One gear passes the drive to both wheels in a toy robot's foot. Depth is measured from the gearbox plate.

- It runs free on a 2 mm steel pin, between the plate and a cover 3.7 mm away.
- Driver: 10 teeth, module 0.5, 20° pressure angle, profile shift +0.3, 18 mm away, teeth from 0.2 to 3.9 deep.
- Driven: two gears of 32 teeth, same module and shift, 23.5 mm away, teeth up to 3.1 deep.
- The motor's pinion, 5.15 mm across, turns 18.8 mm away and mustn't be touched.
- Another gear overlaps it from 3.9 mm deep on.
- It turns at about 70 rpm in play, in both directions. With the wheels blocked, the teeth carry 7.4 N.
- Dry running, quiet, for hours of play.
- 200,000 a year, two to a robot.

Centre distances settle the tooth count: 18 mm from a 10-tooth gear and 23.5 mm from 32 teeth both give 62 teeth at module 0.5. A profile shift of -0.3 cancels the +0.3 of its mates. It also brings the tip diameter down to 31.7 mm, which clears the motor's pinion by 0.4 mm.

Acetal runs dry on steel and, at loads as light as these, against itself, and moulding gives finished teeth at 200,000 a year, where cutting each gear would cost far more. The rim is 2.2 mm wide, from 0.9 to 3.1 deep. At 7.4 N the tooth root sees 7.4 / (2.2 x 0.5 x 0.4) = 17 MPa, and much less in play.

A 4 mm hub, 3.3 long, leaves 0.2 mm at each end and steadies the gear on its pin, with 0.15 mm of play in the bore. The gate lies in a shallow well, so its stub can't rub on the plate.

The part in CadQuery (millimetres):

```python
"""Idler gear. The gearbox plate is at z = 0, and depth runs toward -z."""

import math
import cadquery as cq

MODULE, BACKLASH, SHIFT = 0.5, 0.1, 0.3
IDLER_TEETH = 62
IDLER_FACES = (-3.1, -0.9)
HUB_FACES = (-3.5, -0.2)
PIN_D = 2
GATE_R, GATE_D, GATE_SUNK = 4.2, 2.8, 0.5  # the well that keeps a pin gate below the face of its gear


def tan(degrees):
    return math.tan(math.radians(degrees))


def polar(r, degrees):
    return r * math.cos(math.radians(degrees)), r * math.sin(math.radians(degrees))


def teeth(count, shift, z0, z1):
    """An involute spur gear with a tooth on +x; 20 degrees of pressure."""
    pitch = MODULE * count / 2
    base, root, tip = pitch * math.cos(math.radians(20)), pitch - MODULE * (1.25 - shift), pitch + MODULE * (shift + 1)

    def involute(r):
        a = math.acos(base / r)
        return math.degrees(math.tan(a) - a)

    def half(r):
        thickness = MODULE * (math.pi / 2 + 2 * shift * tan(20)) - BACKLASH / 2
        return math.degrees(thickness / (2 * pitch)) + involute(pitch) - involute(r)

    radii = root, (root + tip) / 2, tip
    profile = cq.Workplane("XY", origin=(0, 0, z0))
    for k in range(count):
        angle = 360 * k / count
        up, down = ([polar(r, angle + way * half(r)) for r in radii] for way in (-1, 1))
        profile = profile.lineTo(*up[0]) if k else profile.moveTo(*up[0])
        profile = (
            profile.threePointArc(up[1], up[2])
            .lineTo(*down[2])
            .threePointArc(down[1], down[0])
        )
    return profile.close().extrude(z1 - z0)


hub = (
    cq.Workplane("XY", origin=(0, 0, HUB_FACES[0]))
    .circle((PIN_D + 2) / 2)
    .extrude(HUB_FACES[1] - HUB_FACES[0])
)

gate_well = cq.Workplane(
    obj=cq.Solid.makeCone(
        GATE_D / 2,
        GATE_D / 2 - GATE_SUNK * tan(20),
        GATE_SUNK,
        pnt=cq.Vector(GATE_R, 0, IDLER_FACES[1]),
        dir=cq.Vector(0, 0, -1),
    )
)

result = (
    teeth(IDLER_TEETH, -SHIFT, *IDLER_FACES)
    .union(hub)
    .cut(gate_well)
    .faces(">Z")
    .workplane(origin=(0, 0, 0))
    .hole(PIN_D + 0.15)
)
```
